Design the hand lever for the screws that clamp a trolling motor to a boat. Each M12 screw ends in a flat tang 9.6 mm wide, 5 mm thick and 17 mm long. A 3.2 mm cross hole goes through the tang's thickness, 12.2 mm from the screw's shoulder.

The lever pivots there. It must stand straight out for quick spinning and fold at least 100 degrees to either side for the final turn. Folded, it has to put 5 N m into the screw from one wet hand. A second, parallel screw is 100 mm away, and the folded lever must pass it. Expect sun, rain and fresh water. We build 30,000 motors a year with two levers each.

The lever straddles the tang, so its two sides press on the tang's flats and pass the torque. It is moulded in PA6-GF30, which needs no finish against water.

It reaches 74 mm from the pivot, so it passes the other screw. Folded to 112 degrees, a finger at the 16.5 mm eye works about 57 mm from the screw's axis, and 5 N m takes 88 N.

The body is 14.4 mm thick and widens from an 8 mm radius at the root to 30 mm at the end, which gives the hand a broad face. A channel opens to one side and to the root. At the pivot it is about 5.6 mm wide, which frees the 5 mm tang and leaves 4.4 mm of plastic on each side. A web closes the channel's other side, but starts only 8 mm from the pivot, so the tang can swing over 100 degrees either way. A 3.1 mm hole takes a 3 mm rivet. One slide in the mould forms the channel.

CAD program (CadQuery, mm):

```python
"""Clamp handle."""

import math
import cadquery as cq

DRAFT = 0.6
HANDLE_L = 74
HANDLE_ROOT_R = 8
HANDLE_W = 30
HANDLE_T = 14.4
HANDLE_GAP = 5.4
HANDLE_EYE = 61.5
HANDLE_EYE_D = 16.5
CORNER_R = 6


def slope(degrees):
    return math.tan(math.radians(degrees))


def handle_hollow():
    """The handle's channel, which opens toward -z and the root."""
    spread = 2 * HANDLE_W * slope(DRAFT)
    x0, x1 = -2 * HANDLE_ROOT_R - spread, HANDLE_L - 3 + spread
    hollow = (
        cq.Workplane("XY", origin=((x0 + x1) / 2, 0, -HANDLE_W))
        .rect(x1 - x0, HANDLE_GAP - 0.4 + 2 * spread)
        .extrude(2 * HANDLE_W, taper=DRAFT)
    )
    web = (
        cq.Workplane("XZ")
        .polyline([(8, 4.5), (HANDLE_L, HANDLE_W / 2 - 3), (HANDLE_L, 2 * HANDLE_W), (6, 2 * HANDLE_W)])
        .close()
        .extrude(HANDLE_T, both=True)
    )
    return hollow.cut(web)


# Where the rounded corners meet the flanks and the end
flank = math.atan2(HANDLE_W / 2 - HANDLE_ROOT_R, HANDLE_L + 0.7)
setback = CORNER_R / math.tan((math.pi / 2 - flank) / 2)
flank_x = HANDLE_L - setback * math.cos(flank)
flank_z = HANDLE_W / 2 - setback * math.sin(flank)
end_z = HANDLE_W / 2 - setback

handle = (
    cq.Workplane("XZ")
    .moveTo(-0.7, HANDLE_ROOT_R)
    .threePointArc((-HANDLE_ROOT_R, 0), (-0.7, -HANDLE_ROOT_R))
    .lineTo(flank_x, -flank_z)
    .tangentArcPoint((HANDLE_L, -end_z), relative=False)
    .lineTo(HANDLE_L, end_z)
    .tangentArcPoint((flank_x, flank_z), relative=False)
    .close()
    .extrude(HANDLE_T / 2, both=True, taper=2)
    .cut(handle_hollow())
)

eye_r = HANDLE_EYE_D / 2
mouth_r = eye_r + HANDLE_T / 2 * slope(2)
eye = (
    cq.Workplane("XY", origin=(HANDLE_EYE, 0, 0))
    .polyline([
        (0, -HANDLE_T / 2),
        (mouth_r, -HANDLE_T / 2),
        (eye_r, 0),
        (mouth_r, HANDLE_T / 2),
        (0, HANDLE_T / 2),
    ])
    .close()
    .revolve(360, (0, 0, 0), (0, 1, 0))
)
pin_hole = cq.Workplane("XZ").circle(3.1 / 2).extrude(HANDLE_T, both=True)

result = handle.cut(eye).cut(pin_hole)
```
